Carries the rods of one track unit, and fixes that unit to the flat side of a washing robot's body. Datum: drive axle, x to the rear, z up, in mm.

- Drive housing: 84 round, at the datum.
- M6 nuts in the body: (68, -30), (286, ±30), (505, ±15).
- Nine rods with M5 threads in their ends stand on the outer face: (90, ±29), (408, ±29), (120, 0), (378, 0), (187, 32), (311, 32), (236, -29.4).
- Idler axle, 12 round: slides along z 0 from x 476 to 494. An M5 screw from behind, its axis 4 mm outside the body, pulls it with about 390 N plus half the belt's preload; its head needs a seat behind the body, which ends at x 578.
- The inner face lies flat on the body. The belt runs 9 mm outside the body.
- Wet, outdoors.
- The opposite track is a mirror image. 400 a year cover both sides.

One flat plate for both hands is the aim, so every hole that is not on the centre line has a twin above or below it. Turned over, the plate fits the other side. That makes twelve rod holes for nine rods and six body holes for five screws.

It is laser-cut from 5 mm 5052 and powder-coated. The thickness sinks the heads of countersunk M5 screws, which enter from the body side and leave that face flat; it also stays 4 mm clear of the belt. These holes are drilled and countersunk in a jig.

An 84.3 mm eye centres the plate on the drive housing. At the rear, a 12.3 mm slot guides the axle, and a 5.5 mm slot runs from it to the tail for the pull screw. The tail ends at 579, 1 mm behind the body, so the screw's washer bears on the plate alone. A window of 230 x 38 mm lightens the middle.

CAD program (build123d, mm):

```python
"""Inner plate. Carries a track's rods, and is screwed to the body from outside. Its eye centres on the drive housing, and its fork
guides the idler axle and the pull screw. Turned over, it serves the other side. Drawn flat from the drive axle: x runs to the rear,
y stands for the brief's z, and z runs outward from the face that lies on the body"""

import math
from build123d import *

SIDES = (-1, 1)  # left, right
CLEAR = {3: 3.4, 4: 4.5, 5: 5.5, 6: 6.6, 8: 9}  # ISO 273 medium holes
SUNK = {4: 8.96, 5: 11.2}  # heads of ISO 10642 screws
REAR = 578
T10 = 10
TEETH = 42
CENTRES = 490
PULLEY_D = TEETH * T10 / math.pi - 1.85
PLATE_NECK = 24
PLATE_WAIST = 42
FRAME_X, SPACER_DX, SPACER_DZ, PIVOT_DX, ANCHOR_DX, ANCHOR_DZ = 249, 159, 29, 129, 62, 32
SPACERS = [(FRAME_X + i * SPACER_DX, k * SPACER_DZ) for i in SIDES for k in SIDES]
PIVOTS = [(FRAME_X + i * PIVOT_DX, 0) for i in SIDES]
ANCHORS = [(FRAME_X + i * ANCHOR_DX, ANCHOR_DZ) for i in SIDES]
ROLLER_D = 68
ROLLER_DZ = ROLLER_D / 2 + T10 / 4 - PULLEY_D / 2
MID_ROLLER = (236, ROLLER_DZ)
SLOT_W, SLOT_X = 12.3, (CENTRES - 10, CENTRES + 4)
INNER_T, INNER_NOSE, INNER_TAIL, INNER_WINDOW = 5, 50, REAR + 1, (230, 38)
MOUNTS = [(68, -30), *[(286, k * 30) for k in SIDES], *[(505, k * 15) for k in SIDES]]  # screws from the inner plate into the body
IDLER_SLACK = 14  # forward travel for slipping the belt on; lifting its 4 mm guide rib over both pulleys takes pi x 4 = 12.6
HOUSING_D = 84
CUT = Mode.SUBTRACT


def outline(points, radii=0, plane=Plane.XY):
    """A polygon with one radius, or a radius for each corner."""
    radii = radii if isinstance(radii, list) else [radii] * len(points)
    with BuildSketch() as sketch:
        with BuildLine():
            Polyline(*points, close=True)
        make_face()
        for point, radius in zip(points, radii):
            if radius:
                fillet(sketch.vertices().sort_by_distance((*point, 0))[0], radius)
    face = sketch.face()
    return plane * (face if face.normal_at().Z > 0 else -face)


def at(x, y, z, way=(0, 0, 1)):
    """A place whose z axis points the given way."""
    return Location(Plane((x, y, z), x_dir=(0, 1, 0) if abs(way[0]) > 0.5 else (1, 0, 0), z_dir=way))


DOWN = (0, 0, -1)


def both_ways(places):
    return sorted({(x, k * z) for x, z in places for k in SIDES})


ROD_HOLES = both_ways(SPACERS + PIVOTS + ANCHORS + [MID_ROLLER])

x1 = FRAME_X + SPACER_DX
upper = [(0, PLATE_WAIST), (x1 + 8, PLATE_WAIST), (x1 + 30, PLATE_NECK), (INNER_TAIL, PLATE_NECK)]
radii = [0, 16, 20, 6]
with BuildPart() as part:
    with BuildSketch():
        add(outline(upper + [(x, -z) for x, z in upper[::-1]], radii + radii[::-1]))
        Circle(INNER_NOSE)
        Circle((HOUSING_D + 0.3) / 2, mode=CUT)
        with Locations((FRAME_X, 0)):
            RectangleRounded(*INNER_WINDOW, 12, mode=CUT)
        with Locations(((CENTRES - IDLER_SLACK + SLOT_X[1]) / 2, 0)):
            SlotCenterToCenter(SLOT_X[1] - CENTRES + IDLER_SLACK, SLOT_W, mode=CUT)
        with Locations((INNER_TAIL, 0)):
            Rectangle(2 * (INNER_TAIL - CENTRES), CLEAR[5], mode=CUT)
        with Locations(*both_ways(MOUNTS)):
            Circle(CLEAR[6] / 2, mode=CUT)
    extrude(amount=INNER_T)
    with Locations(*[at(x, z, 0, DOWN) for x, z in ROD_HOLES]):
        CounterSinkHole(CLEAR[5] / 2, SUNK[5] / 2, counter_sink_angle=90)

result = part.part
```
